- Closes a servo motor's frame behind the winding and carries its rear bearing.
- Datum: frame's rear face, z rearward; angles anticlockwise from 3 o'clock, seen from behind.
- Frame: 80 mm square, corners relieved to 25.5 mm from the axis, 76 mm bore. Potted winding, 69.4 mm across, reaches z 1.9.
- Brake housing: 75 mm bore, face at z 8; three M4 screws, radius 32, at 60°, 180°, 300°, tips at z 4.5.
- Bearing 35 x 11 mm, front at z 3; behind it a wave washer, 1.7 mm high at 60 N. Radial load 182 N.
- Four M4 tie screws, radius 42, at 30.5° and every 90°; heads seat at z 3.5.
- Rotating hub starts at z 19.
- Six 1.9 mm cores enter from the top at z 4 inside a 0.8 mm rubber collar; their cap needs two M3 at ±7.5 mm. Three winding tails pass rearward near 0°, radius 31. One earth screw.
- IP55, 100 °C. 20,000 a year.

Bearing seat and front spigot must share one axis, so both are turned in the same chucking of an A380 die casting. The seat is 35.01 mm across and 12.7 mm deep: 11 for the bearing and 1.7 for the washer. A 2.5 mm wall behind it ends at z 18.2, 0.8 mm short of the hub.

Each spigot is 4 mm long with 0.04 mm of play and a groove that leaves a 1.5 mm O-ring cord 1.2 mm of room. A 3.5 mm web joins the bearing's hub to the rim. Two windows in it, 22 mm wide, let the lead's cores and the winding's tails through.

The cores lie three by two, 5.7 x 3.8 mm. With the collar's wall they need a slot of 9 x 5.6 mm, which just fits the 8 mm band. The cap's M3 holes are blind, so water cannot follow them, and a pad inside backs them. Notches open to the side take the tie screws' heads. Bosses lengthen the housing screws' threads to 7.5 mm of engagement.

CAD program (CadQuery, mm):

```python
"""Rear bracket. z = 0 is the frame's rear face; y is up.

Sizes that end in _AT are stations: millimetres behind the motor's front mounting face, from which the frame's rear face is 103.
"""

import math
import cadquery as cq

SIDE = 80
HALF = SIDE / 2
RELIEF, RELIEF_R, EDGE_R = 25.5, 8, 2  # corner reliefs: wall from the axis, root and edge radius
BRACKET_AT = 103
HOUSING_AT = 111
LUG_R = 42  # screws in the lugs beside the reliefs
TIE_ANGLE, COVER_ANGLE = 30.5, 59.5  # two opposite pinwheels
NOTCH_R = 3.9  # room for a screw head in a lug
STOCK = 0.5  # on cast faces that are machined
LEAD_IN = 0.5
SPIGOT_L, SPIGOT_PLAY = 4, 0.04
SEAL_DEPTH = 1.2
SEAL_W = 2
M4_CLEAR = 4.5
PITCH = {2.5: 0.45, 3: 0.5, 4: 0.7}
TIE_SEAT_AT = 106.5
REAR_BEARING, REAR_BEARING_AT = (15, 35, 11, 21.4), 106
SEAT_PLAY = 0.01
WAVE_FITTED = 1.7
STATOR_OD = 76
JOINT_BORE = 75  # the brake housing's; takes the rear spigot
RESIN_R = 34.7
BRACKET_L = HOUSING_AT - BRACKET_AT
WEB_T, BEARING_WALL, BEARING_HOLE, BRACKET_DRAFT = 3.5, 2.5, 26, 1
WINDOW_W, WINDOW_FROM, WINDOW_TO, WINDOW_ANGLES = 22, 23.5, 32.5, (90, 0)  # for the lead's cores and for the stator's tails
WIRE_SLOT, SLOT_LEAD_IN = (9, 5.6), 0.4
CLAMP_PAD_FLOOR, CLAMP_PAD_AT = 33, 105.3
STUD_R, STUD_ANGLE, EARTH_R, EARTH_ANGLE = 32, 60, 27.5, 38  # the brake housing's screws; the earth screw
CAP_AT = 107
CAP_W = 22
CAP_SCREW_Y = 7.5
CLAMP_THREAD, CLAMP_DRILL = 4.7, 5.5  # blind, so no water follows the screws


def polar(radius, angle):
    return radius * math.cos(math.radians(angle)), radius * math.sin(math.radians(angle))


def around(radius, count, first=0):
    return [polar(radius, first + 360 * k / count) for k in range(count)]


TIES, COVER_SCREWS = around(LUG_R, 4, TIE_ANGLE), around(LUG_R, 4, COVER_ANGLE)
STUDS = around(STUD_R, 3, STUD_ANGLE)
EARTH = polar(EARTH_R, EARTH_ANGLE)


def outline(points):
    """A closed figure; a third number rounds that corner."""
    figure = cq.Sketch().polygon([p[:2] for p in [*points, points[0]]])
    for x, y, radius in (p for p in points if len(p) == 3):
        figure.reset().vertices(cq.selectors.NearestToPointSelector((x, y, 0))).fillet(radius)
    return figure.reset()


def round_piece(points):
    """A round piece from half of its section, as (radius, z)."""
    return cq.Workplane("XZ").placeSketch(outline(points)).revolve(360, (0, 0, 0), (0, 1, 0))


def quarter_turns(points):
    turned = []
    for _ in range(4):
        turned += points
        points = [(-p[1], p[0], *p[2:]) for p in points]
    return turned


def body_corners():
    """The square with relieved corners that all sections of the housing share."""
    return quarter_turns([(HALF, RELIEF, EDGE_R), (RELIEF, RELIEF, RELIEF_R), (RELIEF, HALF, EDGE_R)])


def head_notches(angle):
    """Four notches for screw heads, each open to a side and to a relief."""
    x, y = polar(LUG_R, angle)
    corner = [(x - NOTCH_R, y - NOTCH_R, NOTCH_R - 0.2), (x + 9, y - NOTCH_R), (x + 9, y + 9), (x - NOTCH_R, y + 9)]
    corners = quarter_turns(corner)
    return [outline(corners[k:k + 4]) for k in range(0, 16, 4)]


def blind_thread(d, thread, drill):
    """A tapped hole from z = 0 downward, with its drill's point."""
    core = (d - PITCH[d]) / 2
    return round_piece([(0, 0), (d / 2, 0), (d / 2, -thread), (core, -thread), (core, -drill), (0, -drill - 0.6 * core)])


def spigot(bore, root, way):
    """A spigot with its O-ring groove, from the joint face at z = root to its end."""
    r, land = (bore - SPIGOT_PLAY) / 2, (SPIGOT_L - SEAL_W) / 2
    floor = bore / 2 - SEAL_DEPTH
    steps = [(r, 0), (r, land), (floor, land), (floor, land + SEAL_W), (r, land + SEAL_W), (r, SPIGOT_L - LEAD_IN), (r - LEAD_IN, SPIGOT_L)]
    return [(radius, root + way * z) for radius, z in steps]


def clamp_holes(aside, top, z):
    """The two blind M3 for the cap, in a top face at that height."""
    hole = blind_thread(3, CLAMP_THREAD, CLAMP_DRILL).rotate((0, 0, 0), (1, 0, 0), -90)
    return [hole.translate((x, top, z)) for x in (-aside, aside)]


CLEAR_R = 60  # beyond every corner of the housing
SEAT_FROM = REAR_BEARING_AT - BRACKET_AT
SEAT_TO = SEAT_FROM + REAR_BEARING[2] + WAVE_FITTED
BRACKET_BORE = [((REAR_BEARING[1] + SEAT_PLAY) / 2 + LEAD_IN, SEAT_FROM), ((REAR_BEARING[1] + SEAT_PLAY) / 2, SEAT_FROM + LEAD_IN),
                ((REAR_BEARING[1] + SEAT_PLAY) / 2, SEAT_TO)]
BRACKET_END = BRACKET_L + SPIGOT_L


def bracket_casting():
    front, end, web = -SPIGOT_L - STOCK, BRACKET_END + STOCK, BRACKET_L - WEB_T
    front_ring, ring = STATOR_OD / 2 + STOCK, JOINT_BORE / 2 + STOCK - 0.1
    seat, back = REAR_BEARING[1] / 2 - STOCK, SEAT_TO + BEARING_WALL

    body = (
        cq.Workplane(origin=(0, 0, -STOCK))
        .placeSketch(outline(body_corners()))
        .extrude(BRACKET_L + 2 * STOCK, taper=BRACKET_DRAFT)
    )
    notches = (
        cq.Workplane(origin=(0, 0, TIE_SEAT_AT - BRACKET_AT))
        .placeSketch(*head_notches(TIE_ANGLE))
        .extrude(6, taper=-1.5)
    )
    body = body.cut(notches).cut(cq.Workplane().cylinder(2 * end, 36))

    # two spigots, web and bearing hub
    hub = round_piece([
        (0, SEAT_TO - STOCK), (seat - 0.3, SEAT_TO - STOCK), (seat + 0.2, SEAT_FROM - STOCK), (21, SEAT_FROM - STOCK), (21.2, web, 1),
        (RESIN_R, web, 1.5), (RESIN_R + 0.5, front), (front_ring - 0.1, front), (front_ring, -STOCK), (ring, -STOCK), (ring, BRACKET_L + STOCK), (ring - 0.1, end),
        (34.6, end), (34.3, BRACKET_L, 1), (21.2, BRACKET_L, 1.5), (20.8, back, 1.5), (0, back)])

    # bosses for the brake housing and the earth lug
    bosses = (
        cq.Workplane(origin=(0, 0, BRACKET_L - 1))
        .pushPoints(STUDS).circle(4.2)
        .pushPoints([EARTH]).circle(3.6)
        .extrude(end - BRACKET_L + 1, taper=3)
    )

    # a pad under the cap's screws
    pad = (
        cq.Workplane(origin=(0, CLAMP_PAD_FLOOR + 2, web + 0.5))
        .placeSketch(cq.Sketch().rect(CAP_W, 4).vertices().fillet(1).reset())
        .extrude(CLAMP_PAD_AT - BRACKET_AT - web - 0.5, taper=3)
    )
    body = body.union(hub).union(bosses).union(pad)

    side = WINDOW_W / 2
    corner = math.sqrt(WINDOW_TO**2 - side**2)
    window = (
        cq.Sketch()
        .segment((WINDOW_FROM, -side), (corner, -side))
        .arc((corner, -side), (WINDOW_TO, 0), (corner, side))
        .segment((corner, side), (WINDOW_FROM, side))
        .segment((WINDOW_FROM, side), (WINDOW_FROM, -side))
        .assemble()
        .reset()
        .vertices()
        .fillet(1.5)
        .reset()
    )
    opening = cq.Workplane(origin=(0, 0, web)).placeSketch(window).extrude(WEB_T, taper=-3)
    for angle in WINDOW_ANGLES:
        body = body.cut(opening.rotate((0, 0, 0), (0, 0, 1), angle))

    # the idle lugs are cored
    core = cq.Solid.makeCone(2.2, 1.8, 6)
    cores = (
        cq.Workplane(origin=(0, 0, -STOCK))
        .pushPoints(COVER_SCREWS)
        .eachpoint(lambda place: core.moved(place), True)
    )
    return body.cut(cores)


z = CAP_AT - BRACKET_AT
bracket = (
    bracket_casting()
    .cut(round_piece([(CLEAR_R, -9), (CLEAR_R, 0), *spigot(STATOR_OD, 0, -1), (22, -SPIGOT_L), (22, SEAT_FROM), *BRACKET_BORE, (0, SEAT_TO), (0, -9)]))
    .cut(round_piece([(CLEAR_R, 20), (CLEAR_R, BRACKET_L), *spigot(JOINT_BORE, BRACKET_L, 1), (23, BRACKET_END), (23, 20)]))
)

holes = (
    cq.Workplane(origin=(0, 0, -9))
    .circle(BEARING_HOLE / 2)
    .pushPoints(TIES).circle(M4_CLEAR / 2)
    .pushPoints(STUDS).circle(2)
    .pushPoints([EARTH]).circle(1.5)
    .extrude(29)
)
bracket = bracket.cut(holes)

# under the cap: the wires' slot and two M3
top = cq.Workplane("XZ", origin=(0, HALF, z))
bracket = bracket.cut(top.slot2D(*WIRE_SLOT).extrude(9))
top = cq.Workplane("XZ", origin=(0, HALF, z))
bracket = bracket.cut(top.slot2D(*(size + 2 * SLOT_LEAD_IN for size in WIRE_SLOT)).extrude(2 * SLOT_LEAD_IN, taper=45))
for hole in clamp_holes(CAP_SCREW_Y, HALF, z):
    bracket = bracket.cut(hole)

result = bracket
```
